Sheet-metal covers protect the valves on a manipulator arm. Each cover stands on two supports inside its box.

- Base: a 6 mm steel plate with a countersunk M5 × 12 screw from behind.
- Cover: 1.5 mm sheet whose roof lies 70 mm above the plate, held by an M5 × 10 button-head screw. The cover's rim stays 0.5 mm clear of the plate, so the supports alone carry it.
- The nearest valve begins 10 mm from a support's axis.
- Someone may lean on the cover with 200 N.
- The cover comes off whenever a valve under it is set or changed, so the threads must last.
- Oil mist.
- 240 a year.

The support is a round post with a thread in each end. Bright free-cutting bar of 12 mm needs no turning on its outside, only facing to 70 mm, chamfering and tapping, which suits 240 a year. Zinc plating keeps oil mist and damp off it.

At 12 mm across, the post keeps 3.5 mm of steel around the M5 thread and stays 4 mm clear of the nearest valve. A 200 N push gives about 2 MPa in compression.

The length equals the height of the cover's roof above the plate, so the roof rests on the post and the rim hangs free.

Both threads are 12 mm deep. The lower screw enters by 6 mm and the upper one by 8.5 mm, so neither can bottom before it clamps. Steel threads also stand frequent removal better than tapped thin sheet. Both ends are alike, so the post can't be fitted the wrong way up.

CAD program (CadQuery, mm):

```python
"""Cover post."""

from math import radians, tan
import cadquery as cq

PITCH = {4: 0.7, 5: 0.8, 6: 1, 8: 1.25, 10: 1.5, 12: 1.75, 14: 2, 16: 2, 20: 2.5}
CORE = {4: 3.3, 5: 4.2, 6: 5, 8: 6.8, 10: 8.5, 12: 10.2, 14: 12, 16: 14, 20: 17.5}
EDGE = 0.5
BOX_DEPTH = 70
POST_D, BOX_SCREW, POST_TAP = 12, 5, 12


def tapped(d, depth):
    core = CORE[d] / 2
    core_depth = depth + 2 * PITCH[d]
    return (
        cq.Workplane("XZ")
        .polyline([
            (0, 0),
            (d / 2, 0),
            (d / 2, -depth),
            (core, -depth),
            (core, -core_depth),
            (0, -core_depth - core / tan(radians(59))),
        ])
        .close()
        .revolve(360, (0, 0, 0), (0, 1, 0))
    )


hole = tapped(BOX_SCREW, POST_TAP)

post = (
    cq.Workplane("XY")
    .circle(POST_D / 2)
    .extrude(BOX_DEPTH)
    .edges("%CIRCLE")
    .chamfer(EDGE)
    .cut(hole.rotate((0, 0, 0), (1, 0, 0), 180))
    .cut(hole.translate((0, 0, BOX_DEPTH)))
)

result = post
```
